Front frame of a plug-in fan module, 20,000 a year. It joins fan, latch and grip, and lets in 5 l/s of air at up to 40 °C. Flame class V-0.

Datum: fan axis; y = 0 at the switch's rear face, positive inward.

- Surrounding carrier: inner faces at x = ±20.1, z = −20.
- Grille: flat at y = 21, with a flange 26 mm wide, top at z = 19.8, reaching out to y = 15.5.
- Three 2.9 mm screws arrive from inside at (16, ±16) and (−16, −16), reaching y = 12 to 13. A 3 mm lamp with a 4 mm spacer sits at (−16, 16).
- Latch: a U of 0.6 mm spring strip. Its back, 10.4 mm high, lies against the grille and is held only in its middle. Its legs, 13 mm high, run out along x = ±20.3 and turn in toward the axis. Each carries a plastic finger tab, 14 mm high, that reaches 1.5 mm past the leg's end. Pinched, the tabs must stop at x = ±2.4, y = −16.3.
- A grip cap, screwed on from behind, seats at y = −20 and may be pulled with 50 N.

Many seats in one small piece, 20,000 times a year, call for moulding. I use PC-ABS V0, parted at the back, with 0.6° of draft on most faces.

A 40 mm square frame 22 mm deep surrounds a hollow centre post. The post is 34 mm wide at the back, where it presses the latch over its middle 10 mm; beyond that the frame is relieved, so the strip can flex. Forward it narrows to a neck 4.8 mm wide, which the pinched tabs meet. Its last 5.8 mm is solid, with a 2.5 mm hole for the cap's screw.

Side channels 15.2 mm high clear the legs. The post costs air area: about 6 cm² stays open, so 5 l/s enters at roughly 8 m/s.

Three blind 2.5 mm holes take the screws 8 to 9 mm deep. Less their 2.3 mm points, that leaves 5.7 to 6.7 mm of full thread, about twice the screw's diameter. The fourth corner is stepped for lamp and spacer. The notch for the grille's flange has ends leaning 4°, so that the mould's halves can shut there.

The model, in CadQuery:

```python
"""Fan frame."""

from math import cos, radians, sin, tan
import cadquery as cq

SHUT_OFF = 4                                   # lean of moulded faces where the mould's halves shut on each other
FAN_GASKET = (26, 4, 1)
LAMP_D = 3
FAN_PITCH = 45.6
DIVIDER_W = 3.8
FAN = 40
FAN_HOLES = 32
THIN = 0.5
FRAME_Y, FRAME_FACE, FRAME_BORE, FRAME_FLOOR = 21, -1, 38.6, 1.8
PILOT_Y, LAMP_SEAT, LAMP_BORE = 4.7, 6.3, 4.4              # floors of the frame's corner holes, and the diameter of the spacer's bore
SHELF_L, SHELF_Z = 6, 19.8                                 # the grille's flange, which carries the gasket
SHELF_SEAT = FAN_GASKET[0] + 1.4                           # width of its notch, at the frame's back
FAN_LAMP, FAN_CORNERS = (-FAN_HOLES / 2, FAN_HOLES / 2), ((1, 1), (1, -1), (-1, -1))
FAN_SCREWS = [(x * FAN_HOLES / 2, z * FAN_HOLES / 2) for x, z in FAN_CORNERS]
LEAF_T = 0.6
TIP_X, TIP_Y, LEG_ANGLE, LEG_H = 5.7, -18.5, 42, 13        # the legs turn in toward the centre cap
LEG_X, LEG_Y = (FAN_PITCH - DIVIDER_W - LEAF_T) / 2, DIVIDER_W / 2   # the legs are sprung against the bay's walls at its mouth
LEG_LEAN, ROOT_Y = 1.2, FRAME_Y - 3.2                      # they lean in from there, so that the latch's stiff back has play in the bay
ROOT_X = LEG_X - (ROOT_Y - LEG_Y) * tan(radians(LEG_LEAN))
LEG_ROOT, BACK_W, BACK_H, BACK_SEAT = (ROOT_X, ROOT_Y), 32, 10.4, 10   # where a leg leaves its corner; the latch's back is narrowed, and clamped in its middle
PINCH = 6.6
GRIP = (0.8, 18.8)
NOSE_Y, NOSE_T = -20, 5.8                                  # end of the frame's post, and the seat of the cap's screw behind it


def view(y):
    """The sketch plane across the y axis; its coordinates are x and z, and it faces -y."""
    return cq.Workplane("XZ", origin=(0, y, 0))


def turned(point, about, angle):
    x, y = point[0] - about[0], point[1] - about[1]
    c, s = cos(radians(angle)), sin(radians(angle))
    return about[0] + x * c - y * s, about[1] + x * s + y * c


def span(middle, width):
    return middle - width / 2, middle + width / 2


def block(x, y, z):
    size = [abs(b - a) for a, b in (x, y, z)]
    return cq.Workplane("XY").box(*size).translate(tuple(sum(r) / 2 for r in (x, y, z)))


def loft(sections):
    """A ruled loft through rectangles, each given by its y and its half sizes in x and z."""
    wires = [view(y).rect(2 * x, 2 * z).val() for y, x, z in sections]
    return cq.Workplane(obj=cq.Solid.makeLoft(wires, True))


def make_post_core():
    hollow = ((FRAME_Y, 15, 3.7), (4.6, 14.8, 3.5), (NOSE_Y + NOSE_T, 2.1, 3.3))
    return loft(hollow)


def make_shelf_core():
    """The notch for the grille's flange; its ends lean."""
    height = FAN / 2 + 2
    low = SHELF_Z - 2 * THIN
    notch = view(FRAME_Y).center(0, height / 2).rect(SHELF_SEAT, height).extrude(SHELF_L, taper=SHUT_OFF)
    floor = view(FRAME_Y).center(0, (low + FAN) / 2).rect(2 * FAN, FAN - low).extrude(SHELF_L, taper=0.6)
    return notch.intersect(floor)


def without_pads(sketch):
    """Leaves the rounded pads at the left and right out of an opening."""
    inner, height = 11.3, 18.8
    middle = (inner + FAN) / 2
    return (
        sketch.reset()
        .push([(-middle, 0), (middle, 0)])
        .rect(FAN - inner, height, mode="s")
        .reset()
        .vertices(cq.selectors.BoxSelector((-12, -10, -1), (12, 10, 1)))
        .fillet(1.5)
        .reset()
    )


groove = FRAME_Y - FRAME_FLOOR
along, out = ((sin(radians(a)), cos(radians(a))) for a in (LEG_ANGLE, LEG_ANGLE + 90))
grip = (
    TIP_X + out[0] * LEAF_T / 2 + along[0] * GRIP[0],
    TIP_Y + out[1] * LEAF_T / 2 + along[1] * GRIP[0],
)
stop_x, stop_y = turned(grip, LEG_ROOT, -PINCH)   # where a pinched tab meets the post's neck

outline = cq.Sketch().rect(FAN, FAN).vertices().fillet(1.5).reset()
mouth = without_pads(cq.Sketch().rect(FAN - 3.2, FAN - 3.2).vertices().fillet(1))
bore = without_pads(cq.Sketch().circle(FRAME_BORE / 2).rect(FAN, 35.2, mode="i"))

frame = (
    view(FRAME_Y).placeSketch(outline).extrude(FRAME_Y - FRAME_FACE, taper=0.6)
    .cut(view(FRAME_FACE).placeSketch(mouth).extrude(FRAME_FACE - 3.5, taper=0.6))
    .cut(view(FRAME_FACE).placeSketch(bore).extrude(FRAME_FACE - FRAME_Y, taper=0.6))
    .cut(view(FRAME_FACE).rect(2 * FAN, 15.2).extrude(FRAME_FACE - (groove - FRAME_FLOOR), taper=0.6))
)
post = ((FRAME_Y - LEAF_T, 17, 5.3), (4, 16.8, 5.1), (stop_y + 0.5, stop_x - 0.02, 4.9), (NOSE_Y, stop_x - 0.07, 4.85))
frame = frame.union(loft(post)).cut(make_post_core())
for s in (-1, 1):   # room for the latch's back and corners
    frame = (
        frame
        .cut(block((s * BACK_SEAT / 2, s * FAN), (groove, FRAME_Y), span(0, BACK_H + 0.4)))
        .cut(block((s * (BACK_W / 2 - 0.2), s * FAN), (groove, FRAME_Y), span(0, LEG_H + 0.6)))
        .cut(block((s * 18.6, s * FAN), (groove - FRAME_FLOOR, groove), span(0, LEG_H + 0.6)))
    )
frame = (
    frame
    .cut(make_shelf_core())
    .cut(view(FRAME_Y).circle(2.5 / 2).extrude(FRAME_Y - NOSE_Y))
    .cut(view(FRAME_Y).pushPoints(FAN_SCREWS).circle(2.5 / 2).extrude(FRAME_Y - PILOT_Y, taper=0.6))
    .cut(view(FRAME_Y).pushPoints([FAN_LAMP]).circle((LAMP_D + 0.2) / 2).extrude(FRAME_Y))
    .cut(view(FRAME_Y).pushPoints([FAN_LAMP]).circle(LAMP_BORE / 2).extrude(FRAME_Y - LAMP_SEAT, taper=0.6))
)

result = frame
```
